Please design the tallest strut of a moving cord-and-strut sculpture. It leans at 34° with its foot loose on a tiled floor, and its ends are 1,229 mm apart in a straight line.

Measured from the foot along the strut, 1.5 mm cords tie on at 30 mm and 1,217 mm. They squeeze it with about 12 N. At 18 mm, and 3 mm above the centreline, an M3 screw with 7 mm washers holds a ball joint that pushes and pulls with under 2 N in use, and about 7 N if the foot is caught in mid-stroke.

An 8 mm rod crosses about 765 mm from the foot, its axis 21 mm from the straight line between the strut's ends. Both sway, so keep at least 35 mm of air between them at rest. The shape mustn't depend on cord tension. Indoor use, three a year.

A straight strut 8 mm thick would pass the rod with 21 − 4 − 4 = 13 mm of air. So this one bows away from it: a 5.5 m radius through 12° puts the wood about 32 mm off the straight line at the crossing and leaves about 45 mm.

Maple is planed to 24 × 8 mm, steamed and bent over a form, so the bow stays when cords are slack. A form is cheap enough for three a year. The last 40 mm at each end stay straight, which gives all three holes a flat seat in the drilling jig.

The bow turns 12 N of squeeze into 12 × 34 = 410 N mm of bending. On a section modulus of 256 mm³ that is 1.6 MPa, which is very little for maple. The flat section gives the washers a seat. Cord holes are 3 mm and the screw hole 3.4 mm.

The part in CadQuery (millimetres):

```python
"""Front lath."""

import math
import cadquery as cq

LATH_T = 8
FRONT_W, FRONT_END, FRONT_R, FRONT_BEND = 24, 40, 5500, 12  # width, straight ends, radius and angle of the bow
FRONT_L = 2 * FRONT_END + FRONT_R * math.radians(FRONT_BEND)
LEFT_L = 900
RIGHT_L = 1040
REAR_L = 1080
NODES = {  # cord holes, from the foot along each strut; A0 and A1 are this lath's, the others belong to the other struts
    "A0": 30, "A1": FRONT_L - 15, "B0": 22, "B1": LEFT_L - 12,
    "C0": 22, "C1": RIGHT_L - 22, "C2": 70, "D0": 24, "D1": REAR_L - 24,
    "B2": 46, "D2": 40,
    "B3": 100,
}
LATH_HOLE = 3
LINK_HOLE_AT = (18, 3)  # link screw: from the foot of the front lath, and toward its upper edge
M3_CLEAR = 3.4


def on_front_lath(s):
    """The section of the bowed lath at s from its foot; the lath's chord is x."""
    half = FRONT_BEND / 2
    arc = min(max(s - FRONT_END, 0), FRONT_L - 2 * FRONT_END)
    round_bow = (
        cq.Location((FRONT_END, 0, FRONT_R))
        * cq.Location((0, 0, 0), (0, 1, 0), -math.degrees(arc / FRONT_R))
        * cq.Location((0, 0, -FRONT_R))
    )
    return cq.Location((0, 0, 0), (0, 1, 0), half) * round_bow * cq.Location((s - FRONT_END - arc, 0, 0))


def profile_point(s, z):
    """The point (x, z) at s from the foot and z off the middle of the thickness."""
    x, _, height = (on_front_lath(s) * cq.Location((0, 0, z))).toTuple()[0]
    return x, height


LINK_HOLE = on_front_lath(LINK_HOLE_AT[0]) * cq.Location((0, LINK_HOLE_AT[1], 0))

start, middle, end = FRONT_END, FRONT_L / 2, FRONT_L - FRONT_END
low, high = -LATH_T / 2, LATH_T / 2

lath = (
    cq.Workplane("XZ")
    .moveTo(*profile_point(0, low))
    .lineTo(*profile_point(start, low))
    .threePointArc(profile_point(middle, low), profile_point(end, low))
    .lineTo(*profile_point(FRONT_L, low))
    .lineTo(*profile_point(FRONT_L, high))
    .lineTo(*profile_point(end, high))
    .threePointArc(profile_point(middle, high), profile_point(start, high))
    .lineTo(*profile_point(0, high))
    .close()
    .extrude(FRONT_W / 2, both=True)
)

for location, diameter in (
    (on_front_lath(NODES["A0"]), LATH_HOLE),
    (on_front_lath(NODES["A1"]), LATH_HOLE),
    (LINK_HOLE, M3_CLEAR),
):
    lath = lath.cut(cq.Workplane(cq.Plane(location)).circle(diameter / 2).extrude(LATH_T, both=True))

result = lath
```
